- Stands on a 2 mm steel cam and is pushed sideways by a link, to load a switch's toggle spring.
- Datum: the cam's outer face, which the pin stands on. The pin's axis is 9 mm from the cam's axis.
- Hole in the cam: 4.6 mm.
- The pin passes a curved slot 7 mm wide in a bracket, 0.1 to 2.1 mm from the datum.
- The link works from 3.6 to 5.6 mm, and a wall begins at 7.1 mm.
- Behind the cam, a spring leaves 1.6 mm of room, and the head of the cam's pivot reaches 5.5 mm from the cam's axis.
- Side load at the link: up to about 280 N at each operation, and 420 N if a contact has welded.
- It must never work loose. 60,000 a year.

A shouldered pin riveted into the cam needs no thread and almost no room behind. It is cold headed in C10C and zinc plated.

The working part is 6 mm in diameter, with 0.5 mm to spare each side in the slot. It is 6.1 mm long, so it covers the link's full thickness with 0.5 mm over and stops 1 mm short of the wall.

A 4.5 mm tenon fills the cam's 2 mm and is set to a head 6.4 mm across and 1 mm high. That fits the 1.6 mm behind the cam and passes the pivot's head by 0.3 mm.

The link pushes 4.6 mm from the cam. At 420 N the moment is 1.9 N m. The tenon alone would see about 216 MPa, but the shoulder seated on the cam shares it. The joint's tightness after repeated blows still has to be tested.

The model, in build123d:

```python
"""Drive pin, drawn with its head set. z = 0 is the free end near the wall; z rises toward the cam, whose outer face (the datum) is at z = 6.1."""

from build123d import *

T = 1.2
HALF = 81
PLATE, SET_H = 2, 1  # plates; heads of riveted pins
FLANGE_T = 1.5
LINK_X = HALF - T - FLANGE_T - PLATE
STAND_OFF = 5
BRACKET_X = HALF - T - STAND_OFF - PLATE
CAM_X = BRACKET_X - 0.1 - PLATE
PIN_X = LINK_X + PLATE + 0.5
PIN_D = 6
TENON_D = 4.5
DRIVE_PIN = [(PIN_D, PIN_X - CAM_X - PLATE), (TENON_D, PLATE), (6.4, SET_H)]
steps = DRIVE_PIN

with BuildPart() as pin:
    z = 0
    for d, length in steps:
        with Locations((0, 0, z + length / 2)):
            Cylinder(d / 2, length)
        z += length
    rims = pin.edges().filter_by(GeomType.CIRCLE).sort_by(Axis.Z)
    fillet([rims[0], rims[-1]], 0.3)

result = pin.part
```
